- Carries the left wing of a plush toy bird and flaps it. Datum: the pivot axis, which runs front to back.
- Pivot: a fixed 2 mm steel pin, between lugs 4.8 mm apart.
- Drive: a 2.95 mm pin parallel to the pivot, 12 mm inboard. It moves 5 mm up and down, from 0.5 mm above the pivot's height to 4.5 mm below, and swings the wing from -2 to 21 degrees. It stands on a leaf spring of 0.5 N/mm, which gives when the wing is forced to a stop.
- The lever is already on its pivot when it is pushed inboard onto the drive pin, unseen and at any height of its stroke.
- The body's wall has a slot from 6.6 mm below the pivot to 9.2 mm above. Its outer face stands about 12 mm outboard at the slot's foot and 10 mm at its top. The lever must meet its ends at about -8 and 22 degrees, with the drive pin still engaged.
- Wing: a 12 g fabric pocket, sewn on, its inner face 19 mm outboard, leaning 7 degrees with its top inboard and turned 4 degrees with its back edge inboard. The lever enters through a 30 x 12 mm slit.
- Children bend the wing. 200,000 a year.

The blind assembly shapes the inner end. The fork's mouth is 8 mm high, more than the pin's 5 mm stroke, and narrows to a 3.2 mm slot that guides the pin in. But the stroke reaches 4.5 mm below the pivot and a level lever's mouth only 4 mm, so it would miss the pin near the foot of its stroke. A jig must therefore hold the paddle lightly, about 6 degrees up, while fork and pin are brought together: the mouth then spans from 2.0 mm above the pivot to 5.9 mm below and takes the pin at any height. The slot's parallel part runs from 9.9 to 15 mm from the pivot. At 22 degrees the pin sits 12 / cos 22 = 12.9 mm out, so it stays in the throat.

The arm is about 9.6 mm high at the wall, which sets the stop angles in the given slot. At the pivot it is about 4 mm thick between the lugs, with a 2.2 mm running hole.

Outboard it ends in a flat paddle, 1.6 mm thick and about 58 x 26 mm, that leans with the wing. It spreads the wing's load over the fabric, and turned to the slit it passes through. Three 3 mm holes take the stitches.

I mould it in polypropylene, which bends under a child's hand instead of snapping. A 1.8 mm core from the paddle's face relieves only the middle of the thick arm: it takes about 7% of the 4.2 x 9.6 mm section. Above and below it the arm stays about 4 mm thick, which sets the cooling time and can leave sink marks.

CAD program (build123d, mm):

```python
"""Wing lever left. It is drawn as the right one and mirrored at the end.

The origin is the bird's, not the pivot: x runs across, y back and z up. The finished lever's pivot axis runs along y
through x = -38, z = 115, and outboard is -x."""

from functools import cache
from math import radians, tan
from build123d import *

DEEP_DRAFT = 0.6  # degrees, on the arm and its core
WING_X = 38
WING_Y = -4
WING_Z = 115
WING_HUB = 4
WING = Location((57, WING_Y, WING_Z)) * Rot(0, 0, 4) * Rot(0, 83, 0) * Rot(0, 0, 90)
PADDLE = [(-12, -17), (24, -14), (46, -6), (42, 7), (22, 9), (12, 6.5), (-12, 6.5)]
PADDLE_EYES = [(-6, -11), (16, -8), (36, 0)]
PADDLE_T, LEVER_H = 1.6, 9
FORK_ROOT, FORK_THROAT, FORK_TIP, FORK_MOUTH = 9.9, 15, 18.5, 8  # the first three from the pivot; the last is the mouth's height, more than the drive pin's stroke
RUN_D = 2.2
YOKE_PIN_D = 3


def across(x, place=(0, 0)):
    """A plane square to x: its own x and y are the bird's y and z."""
    return Plane((x, *place), x_dir=(0, 1, 0), z_dir=(1, 0, 0))


def facing(y):
    """A plane that looks forward: its own x and y are the bird's x and z."""
    return Plane((0, y, 0), x_dir=(1, 0, 0), z_dir=(0, -1, 0))


def taper(start, end, d, draft=0.0):
    """A round plug from start to end, d across at start, that widens by the draft."""
    way = Vector(end) - Vector(start)
    seat = Plane(start, z_dir=way)
    if not draft:
        return Solid.make_cylinder(d / 2, way.length, seat)
    return Solid.make_cone(d / 2, d / 2 + way.length * tan(radians(draft)), way.length, seat)


def prism(plane, outline, depth, draft=0.0):
    """A straight-sided outline raised from the plane by depth; it narrows by the draft."""
    ring = [Vector(*p) for p in outline]
    hand = 1 if sum(a.cross(b).Z for a, b in zip(ring, ring[1:] + ring[:1])) > 0 else -1
    top = []
    for a, p, b in zip(ring[-1:] + ring, ring, ring[1:] + ring[:1]):
        m, n = (Vector(0, 0, hand).cross(side).normalized() for side in (p - a, b - p))
        top.append(p + (m + n) * (abs(depth) * tan(radians(draft)) / (1 + m.dot(n))) + Vector(0, 0, depth))
    return facets([plane.from_local_coords(p) for p in ring], [plane.from_local_coords(p) for p in top])


def facets(foot, top):
    """The solid between two outlines whose sides are parallel."""
    sides = [(foot[k - 1], foot[k], top[k], top[k - 1]) for k in range(len(foot))]
    return Solid(Shell([Face(Wire.make_polygon(corners)) for corners in (foot, top, *sides)])).fix()


def oblong(x0, x1, y0, y1):
    return [(x0, y0), (x1, y0), (x1, y1), (x0, y1)]


def wing_pin_hole(reach=10):
    face = WING_Y + WING_HUB / 2
    return (taper((WING_X, WING_Y - WING_HUB / 2 - 0.3, WING_Z), (WING_X, face, WING_Z), RUN_D) + taper((WING_X, face - 0.5, WING_Z), (WING_X, face + 0.1, WING_Z), RUN_D, 45)
            + taper((WING_X, face + 0.1, WING_Z), (WING_X, reach, WING_Z), RUN_D + 1.2))


def lever_core():
    return taper((WING_X + 6, WING_Y, WING_Z), (WING_X + 25, WING_Y, WING_Z), 1.8, DEEP_DRAFT)


@cache
def make_wing_lever_right():
    """The fork's flared mouth guides the drive pin in, and its throat keeps the pin at either stop."""
    slot = YOKE_PIN_D / 2 + 0.1
    jaw = [(FORK_ROOT, slot), (FORK_THROAT, slot + 0.05), (FORK_TIP, FORK_MOUTH / 2), (FORK_TIP + 1, FORK_MOUTH / 2)]
    with BuildPart() as lever:
        add(prism(across(WING_X - FORK_TIP, (WING_Y, WING_Z)), oblong(0.2 - WING_HUB / 2, WING_HUB / 2 - 0.2, -LEVER_H / 2, LEVER_H / 2), 50, -DEEP_DRAFT))
        split(bisect_by=Plane(WING).offset(PADDLE_T / 2), keep=Keep.BOTTOM)
        with BuildSketch(Plane(WING)) as paddle:
            Polygon(*PADDLE, align=None)
            fillet(paddle.vertices(), 3)
            with Locations(*PADDLE_EYES):  # for the stitches
                Circle(1.5, mode=Mode.SUBTRACT)
        extrude(amount=PADDLE_T, dir=(1, 0, 0))
        add(prism(facing(WING_Y + 5), [(WING_X - r, WING_Z + z) for r, z in jaw + [(r, -z) for r, z in reversed(jaw)]], 10), mode=Mode.SUBTRACT)
        add([wing_pin_hole(), lever_core()], mode=Mode.SUBTRACT)
    return lever.part


shape = make_wing_lever_right()

with BuildPart() as other:
    add(mirror(shape, Plane.YZ, mode=Mode.PRIVATE))

result = other.part
```
